A hydraulic oil tank has a round hand hole in its lid, and this piece seals it.
- Below: a welded steel ring, 210 outside, 160 opening, six M8 threads on a 186 circle.
- Above: a 5 mm steel cover, 210 in diameter, with matching holes.
- Neither face is machined, and welding leaves both slightly wavy.
- Mineral oil up to about 90 °C, splashing, 0.35 bar.
- An arm must pass through the opening for cleaning.
- The cover is opened once a year, in the field.
- 25 a year.

Mineral oil rules out EPDM and natural rubber, which swell in it; NBR stands up to it at this temperature. The faces are wavy, so I want something that gives. A 2 mm sheet can follow them, and is still thin enough not to squeeze out when the bolts are tightened.

I use the full width of the ring, 160 to 210, so the gasket hides none of the opening and can be lined up by its edge. The six holes are 9 mm and clear the M8 bolts, which then hold it in place. Inside the bolts there remain 8.5 mm of unbroken rubber, and that is the real seal. The pressure lifts the cover with only about 700 N.

For 25 a year it is cut from sheet by laser, with no die to pay for.

The part in CadQuery (millimetres):

```python
"""Clean-out gasket."""

import cadquery as cq

CLEAN_OUT, CLEAN_OUT_D, CLEAN_OUT_PCD, CLEAN_OUT_T = 160, 210, 186, (10, 2, 5)  # ring, gasket and cover

layer = 1
opening = CLEAN_OUT
hole = 9

disc = (
    cq.Workplane("XY")
    .circle(CLEAN_OUT_D / 2)
    .circle(opening / 2)
    .polarArray(CLEAN_OUT_PCD / 2, 0, 360, 6)
    .circle(hole / 2)
    .extrude(CLEAN_OUT_T[layer])
)

result = disc
```
